This part ends a robot's forearm and carries the wrist. The forearm is an aluminium tube, 76.2 mm outside with a 2.4 mm wall. The wrist's housing offers a spigot 60 mm in diameter and 11.7 mm long, with a 48 mm bore. Measured from its shoulder, it has four M3 threads pointing outward at 6.5 mm, at 45° and every 90° on. Its end face has three 3.02 mm holes for locating pins, 27 mm from the axis at 0°, 90° and 270°. The joint between them sees up to 28 N m in bending or twist. Leads pass through the middle, and the wrist must come off for service. We make 100 a year.

One end is permanent and the other comes apart, so the collar is a turned 6061 ring with a plug for adhesive on one side and a socket on the other.

The plug is 71.2 mm, 0.1 mm a side under the tube's bore, and 20 mm long. A twist of 28 N m puts only 28,000 / (4,470 × 35.6) = 0.18 MPa on the adhesive. The neck is 76 mm outside, almost level with the tube.

The socket is 60.05 mm and 12 mm deep, so the housing's shoulder seats before the spigot's end. Three pins pressed into its floor take the twist: 28 / (3 × 0.027) = 346 N each. With one place in their ring left out, the wrist fits one way only. Four M3 screws go in radially, with their heads sunk below the surface, and keep the wrist from being drawn or bent off. A 40 mm hole through the floor passes the leads.

The model, in CadQuery:

```python
"""Small tube collar."""

import math
import cadquery as cq

LEAD = 0.5  # lead-in chamfer
SLIP = 0.05
BOND = 0.2
PRESS = 0.02
CLEAR = {2: 2.4, 2.5: 2.9, 3: 3.4, 4: 4.5, 5: 5.5, 6: 6.6, 8: 9}
BRIGHT_RING = 3
DOWEL_SEAT = 0.4

r, end, out = 38, 40, 50.5
spigot, spigot_l, spigot_bore = 60, 12, 48
radial, band, screws = 3, 1.6, 4
arm_tube = (76.2, 2.4)
dowel, dowel_turns = (3, 8), (0, 90, 270)
PLUG_L = 20
COLLAR_T = 7


def polar(r, degrees):
    return r * math.cos(math.radians(degrees)), r * math.sin(math.radians(degrees))


dowel_at = [polar((spigot + spigot_bore) / 4, turn) for turn in dowel_turns]
radial_z = (out - end - 0.5 + BRIGHT_RING) / 2  # from the shoulder of a spigot
radial_r = r - band - 0.3 - radial

HEADS = {2: (3.8, 1.5), 2.5: (4.5, 2), 3: (5.5, 2.5), 4: (7, 3), 5: (8.5, 4), 6: (10, 5), 8: (13, 6)}  # ISO 4762: head and key

neck = spigot_l + COLLAR_T
top = neck + PLUG_L
plug_r = (arm_tube[0] - 2 * arm_tube[1] - BOND) / 2
floor_r = (spigot_bore - 8) / 2
socket_r = (spigot + SLIP) / 2

collar = (
    cq.Workplane("XZ")
    .polyline([
        (socket_r, LEAD),
        (socket_r + LEAD, 0),
        (r - LEAD, 0),
        (r, LEAD),
        (r, neck),
        (plug_r, neck),
        (plug_r, top - 1),
        (plug_r - 1, top),
        (plug_r - 3, top),
        (plug_r - 3, neck),
        (floor_r, neck),
        (floor_r, spigot_l),
        (socket_r, spigot_l),
    ])
    .close()
    .revolve(360, (0, 0, 0), (0, 1, 0))
)

dowel_holes = (
    cq.Workplane("XY", origin=(0, 0, spigot_l))
    .pushPoints(dowel_at)
    .circle((dowel[0] - PRESS) / 2)
    .extrude(DOWEL_SEAT * dowel[1] + 0.2)
)
collar = collar.cut(dowel_holes)

for k in range(screws):
    turn = (k + 0.5) * 360 / screws
    plane = cq.Plane(origin=(*polar(r, turn), radial_z), xDir=(0, 0, 1), normal=(*polar(1, turn), 0))
    collar = (
        collar.copyWorkplane(cq.Workplane(plane))
        .pushPoints([(0, 0)])
        .cboreHole(CLEAR[radial], HEADS[radial][0] + 0.4, r - radial_r, r - spigot / 2 + 0.5)
    )

result = collar
```
